The head houses the switching mechanism on top of a switch base. Datum: switch axis and the base's rear face, Z forward.

- Base top at Z 39, with dowels 4.9 across and 4 high at (±9.3, ±14.4). Two 2.9 mm screws come from the front through those at ±(9.3, -14.4).
- Two terminal covers, 44.4 wide and 1.2 thick, lie on the base and must be held down. Their screwdriver collars begin at Y ±18.6.
- Cam: 23.8 across, below Z 51. Its 14 mm journal turns in the head, and a star wheel runs above Z 53.2.
- Two detents, 17.2 wide and 6 thick, slide along X. Behind each are two springs, 6.4 across, at Y ±3.7, seated at X ±23.2. They push with up to 136 N a side.
- A lid closes the top at Z 60. It has 3.2 mm holes for locating it at (±19.3, ±14.4).

Width up to 60. Greased, indoors, 50,000 a year.

I split the box with a deck: cam below, star and detents above. The deck is 2.2 mm thick with a 14.3 mm bore for the journal. Everything is open to the front or the back, so a plain two-part mould makes it, in PA6-GF30 V0.

The spring load decides the end walls. Each takes 136 N on a wall about 1.7 mm thick. A gusset between the two springs, 4.2 mm long, ties that wall to the deck. Ribs beside the detents guide them with 0.2 mm a side.

The outline is 50 x 36 mm, which stays clear of the screwdriver collars. The rim is relieved by 1.25 mm over the covers, so it holds them down without standing on them. Four bosses stand on the base's dowels, and the screws pass through two of them. Round recesses in the long walls, 0.75 mm deep, fit against the dowels and place the head. Four short pegs on top place the lid.

CAD program (FreeCAD, mm):

```python
"""Head."""

import math

import FreeCAD as App
import Part
from FreeCAD import Vector

DRAFT = 0.5
FIT = 0.2
WALL = 1.8
SIDES = (-1, 1)
WIDTH = 50
DEPTH = 39
SCREW_X = 9.3
SCREW_Y = 14.4
POST_X = 19.3
BOSS_R = 2.8
SCREW_HOLE = 3.2
DOWEL_D, DOWEL_H = 4.9, 4  # hollow dowels that place the head and keep its screws 10 of creepage from the terminals
COVER_W = 44.4
COVER_TOP = 1.2
HEAD_H = 36
HEAD_TOP = 60
DECK_Z, DECK_TOP = 51, 53.2
JOURNAL_D = 14
DETENT_W = 17.2
DETENT_FACE = 7.3
DETENT_WALL = WIDTH / 2 - WALL
GUSSET_L, GUSSET_T = 4.2, 0.85  # between each pair of springs, ties their seat to the deck


def lean(height, angle=DRAFT):
    """How far a drafted side moves over a height."""
    return height * math.tan(math.radians(angle))


def span(x0, x1, y0, y1, z0, z1, low=0, high=0):
    """A box given by its edges, its sides moved out by low at z0 and by high at z1."""
    x0, x1 = sorted((x0, x1))
    y0, y1 = sorted((y0, y1))
    # A wedge narrows along Y, so it is built lying down and then stood up
    wedge = Part.makeWedge(x0 - low, z0, -y1 - low, -y1 - high, x0 - high,
                           x1 + low, z1, -y0 + low, -y0 + high, x1 + high)
    return wedge.rotated(Vector(0, 0, 0), Vector(1, 0, 0), 90)


def rounded_rectangle(width, height, r, z):
    x, y = width / 2 - r, height / 2 - r
    arcs = [Part.makeCircle(r, Vector(cx, cy, z), Vector(0, 0, 1), a, a + 90)
            for cx, cy, a in ((x, y, 0), (-x, y, 90), (-x, -y, 180), (x, -y, 270))]
    edges = []
    for i, arc in enumerate(arcs):
        following = arcs[(i + 1) % 4]
        edges.append(arc)
        edges.append(Part.makeLine(arc.valueAt(arc.LastParameter),
                                   following.valueAt(following.FirstParameter)))
    return Part.Wire(edges)


def cones(x, r0, r1, z0, z1):
    """Four upright cones at the corners (+-x, +-SCREW_Y), r0 at z0 and r1 at z1."""
    return [Part.makeCone(r0, r1, z1 - z0, Vector(sx * x, sy * SCREW_Y, z0))
            for sx in SIDES for sy in SIDES]


inside = (WIDTH - 2 * WALL, HEAD_H - 2 * WALL)

d = lean(HEAD_TOP - DEPTH)
head = Part.makeLoft([
    rounded_rectangle(WIDTH, HEAD_H, 1, DEPTH),
    rounded_rectangle(WIDTH - 2 * d, HEAD_H - 2 * d, 1 - d, HEAD_TOP),
], True, True)

# Room for the cam under the deck
d = lean(DECK_Z - DEPTH)
room = span(-inside[0] / 2, inside[0] / 2, -inside[1] / 2, inside[1] / 2, DEPTH, DECK_Z, high=-d)
seat = DEPTH + DOWEL_H  # the bosses stand on the base's dowels
room = room.cut(cones(SCREW_X, BOSS_R + lean(DOWEL_H), BOSS_R + d, seat, DECK_Z))
head = head.cut(room)
dowel_r = DOWEL_D / 2 + 0.1
head = head.cut(cones(SCREW_X, dowel_r, dowel_r - lean(DOWEL_H), DEPTH, seat))

# Room for the detent over it, with guides and spring seats
d = lean(HEAD_TOP - DECK_TOP)
y = (inside[1] - 0.4) / 2
room = span(-DETENT_WALL, DETENT_WALL, -y, y, DECK_TOP, HEAD_TOP, low=-d)
kept = []
for x in (SCREW_X, POST_X):
    kept += cones(x, BOSS_R + d, BOSS_R, DECK_TOP, HEAD_TOP)
for s in SIDES:
    kept.append(span(s * (DETENT_WALL - GUSSET_L), s * WIDTH, -GUSSET_T / 2, GUSSET_T / 2,
                     DECK_TOP, HEAD_TOP, low=d))
    for e in SIDES:
        kept.append(span(s * DETENT_FACE, s * WIDTH,
                         e * (DETENT_W / 2 + FIT), e * (DETENT_W / 2 + FIT + 1.3),
                         DECK_TOP, HEAD_TOP, low=d))
head = head.cut(room.cut(kept))

posts = [Part.makeCylinder(SCREW_HOLE / 2 - 0.1, 1, Vector(sx * POST_X, sy * SCREW_Y, HEAD_TOP))
         for sx in SIDES for sy in SIDES]
head = head.fuse(posts)

head = head.cut(Part.makeCylinder(JOURNAL_D / 2 + 0.15, HEAD_TOP - DECK_Z, Vector(0, 0, DECK_Z)))

screw_r = SCREW_HOLE / 2 + FIT
head = head.cut(cones(SCREW_X, screw_r - lean(HEAD_TOP - DEPTH, 0.6), screw_r, DEPTH, HEAD_TOP))
head = head.cut(cones(POST_X, 1.4, 1.4 - lean(HEAD_TOP - DECK_Z - WALL, 1), DECK_Z, HEAD_TOP - WALL))

# the rim holds the terminal covers down
x, y = COVER_W / 2 + FIT, (HEAD_H + 1) / 2
head = head.cut(Part.makeBox(2 * x, 2 * y, COVER_TOP + 0.05, Vector(-x, -y, DEPTH)))

result = head.removeSplitter()
Part.show(result)
```
